Inside a prosthetic forearm one piece carries the whole finger drive and slides in from the elbow end. Measure from the wrist on the forearm's axis: x toward the elbow, y toward the back of the hand, z toward the thumb. Two servos, 40.4 by 20 mm, stand across it with shafts at x 72, z 10.1 and x 93, z −10.1; their ears rest at y 0.5 on screws 49.5 by 10 mm apart. Two sliders run 24.4 mm along x at z 17.1 and −3.1, with feet 9.4 and 17.4 mm wide. Cords at y 19.5 join them to the servos and pull 71 N each, 214 N at stall. A cord guide stops the sliders; it stands on the frame at x 56.1 to 61.6, on 2.2 mm screws at x 58.85, z −20 and 9. A 48 by 52 mm circuit board hangs below, on 2.2 mm screws at x 35.5 and 56.5, z ±22.5. The shell offers a groove 40.4 mm wide and 5.9 mm high at x 4.4 to 6, and screw bosses at x 102.6, y 1.5, z ±33. A slot in the shell's end wall, 11 mm wide at z −8, crosses the groove and must stay open for the thumb servo's plug. Ten a year are needed.

Sliding feet and stall loads in several directions call for PA12, printed from powder with the cords' pull along the layers. At ten a year it needs no tooling.

The base is a plate 57 mm wide and 5.5 mm thick. Its front tongue enters the shell's groove, and two ears at the rear take the screws, so it is fixed from the open end alone. Two dovetail rails are cut into a raised land, with widest sections of 10 and 18 mm that leave the feet 0.3 mm a side.

One window passes both servo cases and leaves only about 8 mm of plate on either side. Ribs there deepen the section to 12.5 mm, which makes it (12.5 / 5.5)² = 5 times as strong in bending for the same width. Notches in the window let the servo leads through. Two bosses and the front ends of the ribs hold the board 4 mm below the plate.

The model, in CadQuery:

```python
"""Servo frame."""

import cadquery as cq

SLIDE = 0.3
PILOT = {1.7: 1.3, 2.2: 1.8, 2.9: 2.3, 3.5: 2.8}  # holes for thread-forming screws
CLEAR = {2.2: 2.5, 2.9: 3.2, 3: 3.4}
LEAD_SLOT = (-8, -8)  # passes the thumb servo's plug
WRIST_T = 3
END_WALL = 3
SERVO = dict(long=40.4, wide=20, ears=54.5, pitch=49.5, rows=(-5, 5), hole=4.4, up=10, down=26.7, axis=10.1,
             collar=13, rise=1.6, cover=10, spline=5.9, teeth=25, stub=3.8, screw=3, arms=4, reach=10, thick=2)
WINDOW_PLAY = 0.5
LEAD_NOTCH = 5
SERVO_Y, SERVO_X = 0.5, {"index": 72, "grip": 93}
SERVO_SIDE = {"index": 1, "grip": -1}
PULLEY_R = 7
SLIDER_Z = {name: side * SERVO["axis"] + PULLEY_R for name, side in SERVO_SIDE.items()}  # each cord runs straight onto its pulley
BAR_Z = SLIDER_Z["grip"]
FRAME_X, FRAME_Y, FRAME_Z, RAIL_Y = (9.5, 105.6), -5, 28.5, 4
FRAME_TAB, FRAME_SCREW, RIB_Y = 3, (1.5, 33), -12
FOOT = {"index": 10, "grip": 18}  # the dovetails at their widest
SLIDER_X, POST_END = (11.2, 36.8), 31.6
PIVOT_X = 16
GUIDE_X = (POST_END + 24.5, 61.6)
GUIDE_SCREWS = (-20, 9)
BOARD_X = 12
BOARD_L = 48
BOARD_Y = -9
BOARD_HOLES = [(u, v) for u in (23.5, 44.5) for v in (-22.5, 22.5)]


def span(middle, width):
    return middle - width / 2, middle + width / 2


def block(xs, ys, zs):
    size = [abs(b - a) for a, b in (xs, ys, zs)]
    return cq.Workplane("XY").box(*size).translate(tuple((a + b) / 2 for a, b in (xs, ys, zs)))


def rods(points, ys, d):
    """Cylinders along y at points (x, z)."""
    return cq.Workplane("XZ", origin=(0, ys[1], 0)).pushPoints(points).circle(d / 2).extrude(ys[1] - ys[0])


def outline(corners):
    """A polygon; a third number rounds that corner."""
    points = [c[:2] for c in corners]
    sketch = cq.Sketch().polygon(points + points[:1])
    for u, v, radius in (c for c in corners if len(c) == 3):
        sketch = sketch.reset().vertices(cq.selectors.NearestToPointSelector((u, v, 0))).fillet(radius)
    return sketch.reset()


def rectangle(us, vs, radius):
    return [(us[0], vs[0], radius), (us[1], vs[0], radius), (us[1], vs[1], radius), (us[0], vs[1], radius)]


def prism(axis, corners, reach):
    """An outline in the two other coordinates, extruded along the axis."""
    plane, way = {"x": ("YZ", 1), "y": ("XZ", -1), "z": ("XY", 1)}[axis]
    return (
        cq.Workplane(plane)
        .workplane(offset=way * reach[0])
        .placeSketch(outline(corners))
        .extrude(way * (reach[1] - reach[0]))
    )


def dovetail(name):
    """The section (y, z) of a rail."""
    foot, land = FOOT[name] / 2, SERVO_Y + 0.8
    side = [(SERVO_Y, foot), (land, foot), (land + 2.2, foot - 2.2), (RAIL_Y + SLIDE, foot - 2.2)]
    return [(y, SLIDER_Z[name] + way * z) for way in (1, -1) for y, z in side[::way]]


def servo_screws():
    return [(x + row, SERVO_SIDE[name] * (SERVO["axis"] + far)) for name, x in SERVO_X.items() for far, row in ear_holes(SERVO)]


def ear_holes(size):
    middle = size["axis"] - size["long"] / 2
    return [(middle + way * size["pitch"] / 2, row) for way in (-1, 1) for row in size["rows"]]


front, rear = FRAME_X
middle, board_end = sum(GUIDE_X) / 2, BOARD_X + BOARD_L
window = SERVO["long"] + WINDOW_PLAY
board_points = [(BOARD_X + u, v) for u, v in BOARD_HOLES]

frame = (
    prism("y", rectangle(FRAME_X, span(0, 2 * FRAME_Z), 2), (FRAME_Y, SERVO_Y))
    .union(prism("y", [(front, -20), (WRIST_T + END_WALL - 1.5, -20, 1), (WRIST_T + END_WALL - 1.5, 20, 1), (front, 20)], (FRAME_Y, SERVO_Y)))
    .cut(block((0, front + 1.5), (FRAME_Y, SERVO_Y), span(LEAD_SLOT[1], 11)))
    .union(block((front, GUIDE_X[1]), (SERVO_Y, RAIL_Y), (-24, 24.5)))
)
for name in FOOT:
    frame = frame.cut(prism("x", dovetail(name), (SLIDER_X[0] - 0.1, GUIDE_X[1])))
frame = frame.cut(prism("y", rectangle((PIVOT_X, 50), span(BAR_Z, 9), 3), (FRAME_Y, SERVO_Y)))

for way in (-1, 1):  # ribs carry the cords' pull past the servos' window
    frame = frame.union(
        prism("z", [(board_end - 10, FRAME_Y), (board_end - 7, BOARD_Y), (board_end + 0.5, BOARD_Y), (board_end + 3.5, RIB_Y), (rear, RIB_Y), (rear, FRAME_Y)],
              sorted((way * (window / 2 - 0.5), way * FRAME_Z)))
    )
frame = frame.union(rods(board_points, (BOARD_Y, FRAME_Y), 5))

frame = frame.cut(
    block(span(sum(SERVO_X.values()) / 2, SERVO_X["grip"] - SERVO_X["index"] + SERVO["wide"] + WINDOW_PLAY), (RIB_Y, SERVO_Y), span(0, window))
)
frame = frame.cut(rods(servo_screws(), (RIB_Y, SERVO_Y), PILOT[3.5]))
for name, x in SERVO_X.items():  # notches for the servos' leads
    frame = frame.cut(block(span(x, LEAD_NOTCH), (RIB_Y, SERVO_Y), (0, SERVO_SIDE[name] * (window / 2 + 2))))

for way in (-1, 1):
    frame = frame.union(
        prism("x", [(FRAME_Y, way * (FRAME_Z - 3)), (FRAME_Y, way * (FRAME_SCREW[1] + 4)), (FRAME_SCREW[0] + 4, way * (FRAME_SCREW[1] + 4), 3),
                    (FRAME_SCREW[0] + 4, way * (FRAME_Z + 0.5), 2), (SERVO_Y, way * (FRAME_Z - 0.5)), (SERVO_Y, way * (FRAME_Z - 3))], (rear - FRAME_TAB, rear))
    )
frame = frame.cut(
    cq.Workplane("YZ", origin=(rear - FRAME_TAB, 0, 0))
    .pushPoints([(FRAME_SCREW[0], way * FRAME_SCREW[1]) for way in (-1, 1)])
    .circle(CLEAR[2.9] / 2)
    .extrude(FRAME_TAB)
)
frame = frame.cut(rods([(middle, z) for z in GUIDE_SCREWS], (RAIL_Y - 7, RAIL_Y), PILOT[2.2]))
frame = frame.cut(rods(board_points, (BOARD_Y, BOARD_Y + 9), PILOT[2.2]))

result = frame
```
